Lower deck of a six-rotor drone's hub; 30 a year. Positions in mm from the hub's centre.
- Six hinge blocks, facing outward at (±193, 0) and, at 45°, (±101, ±181). Each has two M4 screws 13 inboard of that point and two 3 mm dowels 20.5 inboard, all 17.5 either side. Stay 7 inboard of the faces.
- Each pulls outward with up to 630 N.
- Leg sockets below: M4 at (±127, ±104), 8.5 either side along y. A landing twists each with 25 N·m.
- Battery bay below, 5.2 kg of packs: 3.5 mm screws at x ±91, y −135, −50, 35; 4.1 mm pegs at (0, −140), (0, 40).
- Wall panels: M3-size screws at (±52, ±199), (±176, ±29), (±112, ±148).
- Power board above, needing air: M3 at (±68, −73), (±68, 58).
- Rangefinder: M3 at (121, −3), (121, 13).
- Cables pass at (0, 80) and (121, 59).
- Must not conduct.

The plate must hold many fittings in one plane, insulate, and resist an in-plane pull. A flat 3 mm sheet of glass-epoxy (G10 or FR4) does that, and routing with carbide cutters, the dust drawn off, cuts the outline and every hole without tooling.

The outline joins the six block seats by straight edges, 371 mm wide and 410 mm long, and stops 7.3 mm inboard of each hinge face. Dowel holes are 3.1 mm, tighter than the 4.5 mm screw holes, so the dowels place the blocks and take the pull: 630/(2 × 3 × 3) = 35 MPa in bearing.

Eight rounded windows let air into the hub, under and around the power board. They leave a 16 mm web down the middle at the inner windows and 30 mm at the outer ones, which keeps room for the bay's pegs and the detector cable. Both cable holes are 12 mm. Glass-epoxy is softer and weaker than carbon sheet, and the 25 N·m at each leg socket is too much for 3 mm of it alone: each socket, 29 mm across, sits at the plate's edge, so only the sheet inboard of it holds, and would bend to about 2 × 0.9 × 25,000/(14.5 × 3²) = 345 MPa, while glass-epoxy breaks at about 340 and phenolic at 100 to 135. So a 60 mm disc of the same sheet is glued on top over each socket with epoxy, and cut off 4 mm inside the plate's edge, clear of the wall panel. Two 4.5 mm pins through the leg holes place it while the epoxy sets. That leaves about 2 × 0.9 × 25,000/(14.5 × 6²) = 86 MPa at the socket and 2 × 0.9 × 25,000/(30 × 3²) = 167 MPa in the sheet at the disc's rim; the leg sockets still need a test in it.

The leg screws must be M4x12, which reach 6 mm into the sockets; M4x10 would reach only 4. The plate weighs about 560 g, some 170 more than 3 mm phenolic alone.

The model, in CadQuery:

```python
"""Hub bottom plate."""

import math
import cadquery as cq

CLEAR = {3: 3.4, 4: 4.5}  # clearance holes, ISO 273
HUB_T = 3
HUB_END = (62, 205)  # corner of the flat end
CORNER_HINGE = (101, 181)
SIDE_HINGE = 193
CORNER_ANGLE = 45
PANEL_SET = 0.8  # panels stand back from the plates' edge
PANEL_BOSS = 8
END_SCREW = (52, 199)
SIDE_SCREW = 68  # from the middle of a side panel: close to the blocks, whose lift the panels carry as shear webs
DETECTOR_WAY = (0, 80)
RANGER_AT = (121, 5)  # it looks down past the edge of the bay floor
RANGER_WAY = (RANGER_AT[0], RANGER_AT[1] + 54)
RANGER_HOLES = [(RANGER_AT[0], RANGER_AT[1] + y) for y in (-8, 8)]
BOARD_Y = -15
BOARD_HOLES = [(x, y) for x in (-68, 68) for y in (-58, 73)]
BOARD_POSTS = [(x, y + BOARD_Y) for x, y in BOARD_HOLES]
BLOCK_W = 46
LIP_T = 7
BLOCK_SCREWS = [(-13, y) for y in (-17.5, 17.5)]
BLOCK_DOWELS = [(-20.5, y) for _, y in BLOCK_SCREWS]  # they place the block and take its shear into both plates
DOWEL_HOLE = 3.1
LEG_TOP = (127, 104)
LEG_SCREW_Y = 8.5
LEG_DISC = (60, 3)  # of the same glass-epoxy sheet, glued over each leg socket: diameter, thickness
LEG_DISC_SET = 4  # its flat side stands back so far from the plate's edge, 0.7 clear of the wall panel
BAY_Y = -50
BAY = (96, 232)  # half width, length
BAY_FRAME = 10
BAY_SCREWS = (-85, 0, 85)
BAY_SCREW_X = BAY[0] - BAY_FRAME / 2
DIVIDER_PEGS = (-90, 90)


def mirrored(half):
    """The right half of an outline, from -y to +y, closed by its mirror image."""
    return [*half, *[(-x, y) for x, y in half[::-1]]]


def four(points):
    """Points of one quarter, repeated in all four."""
    return [(sx * x, sy * y) for x, y in points for sx in (-1, 1) for sy in (-1, 1)]


def spot(frame, x, y):
    """The place in the plate of a point in a frame (x, y, angle)."""
    a = math.radians(frame[2])
    return (frame[0] + x * math.cos(a) - y * math.sin(a), frame[1] + x * math.sin(a) + y * math.cos(a))


STATIONS = [
    (sx * CORNER_HINGE[0], sy * CORNER_HINGE[1], CORNER_ANGLE + 90 * k)
    for k, (sx, sy) in enumerate(((1, 1), (-1, 1), (-1, -1), (1, -1)))
]
STATIONS += [(SIDE_HINGE, 0, 0), (-SIDE_HINGE, 0, 180)]

PLATE_EDGE = -LIP_T - 0.3
HUB_CORNERS = [spot(STATIONS[k], PLATE_EDGE, s * (BLOCK_W / 2 + 0.3)) for k, s in ((4, 1), (0, -1), (0, 1))]
(X0, Y0), (X1, Y1) = HUB_CORNERS[:2]
SIDE = ((X0 + X1) / 2, (Y0 + Y1) / 2, math.degrees(math.atan2(Y0 - Y1, X0 - X1)))  # its y points outwards
SIDE_BOSS_Y = -PANEL_SET - PANEL_BOSS / 2 - 1
PANEL_HOLES = four([END_SCREW] + [spot(SIDE, s * SIDE_SCREW, SIDE_BOSS_Y) for s in (-1, 1)])
BLOCK_HOLES = [spot(s, *p) for s in STATIONS for p in BLOCK_SCREWS]
DOWEL_HOLES = [spot(s, *p) for s in STATIONS for p in BLOCK_DOWELS]
LEG_HOLES = four([(LEG_TOP[0], LEG_TOP[1] + s * LEG_SCREW_Y) for s in (-1, 1)])
BAY_HOLES = [(s * BAY_SCREW_X, BAY_Y + y) for s in (-1, 1) for y in BAY_SCREWS]
PEG_HOLES = [(0, BAY_Y + y) for y in DIVIDER_PEGS]

# room for the wall panels
panel_room = (
    cq.Workplane("XY")
    .transformed(offset=(SIDE[0], SIDE[1], 0), rotate=(0, 0, SIDE[2]))
    .center(0, LEG_DISC[0] / 2 - LEG_DISC_SET)
    .rect(2 * LEG_DISC[0], LEG_DISC[0])
    .extrude(LEG_DISC[0] / 2)
)
leg_discs = (
    cq.Workplane("XY")
    .workplane(offset=HUB_T)
    .moveTo(*LEG_TOP)
    .circle(LEG_DISC[0] / 2)
    .extrude(LEG_DISC[1])
    .cut(panel_room)
    .mirror("YZ", (0, 0, 0), union=True)
    .mirror("XZ", (0, 0, 0), union=True)
)

quarter = [*HUB_CORNERS, HUB_END]
plate = (
    cq.Workplane("XY")
    .polyline(mirrored([(x, -y) for x, y in quarter[::-1]] + quarter))
    .close()
    .extrude(HUB_T)
    .edges("|Z exc (>Y or <Y)")
    .fillet(3)
    .edges("|Z and (>Y or <Y)")
    .fillet(8)
    .union(leg_discs)
)

plate = (
    plate.pushPoints(BLOCK_HOLES + LEG_HOLES + PEG_HOLES)
    .circle(CLEAR[4] / 2)
    .cutBlind(HUB_T + LEG_DISC[1])
    .pushPoints(PANEL_HOLES + BOARD_POSTS + RANGER_HOLES)
    .circle(CLEAR[3] / 2)
    .cutBlind(HUB_T)
    .pushPoints(DOWEL_HOLES)
    .circle(DOWEL_HOLE / 2)
    .cutBlind(HUB_T)
    .pushPoints(BAY_HOLES)
    .circle(4 / 2)
    .cutBlind(HUB_T)
    .pushPoints([DETECTOR_WAY, RANGER_WAY])
    .circle(12 / 2)
    .cutBlind(HUB_T)
)

# air for the power board
inner_window = cq.Sketch().rect(54, 36).vertices().fillet(10).reset()
outer_window = cq.Sketch().rect(54, 64).vertices().fillet(14).reset()
air = (
    cq.Workplane("XY")
    .rarray(70, 50, 2, 2)
    .placeSketch(inner_window)
    .extrude(HUB_T)
    .union(cq.Workplane("XY", origin=(0, -5, 0)).rarray(84, 230, 2, 2).placeSketch(outer_window).extrude(HUB_T))
)

result = plate.cut(air)
```
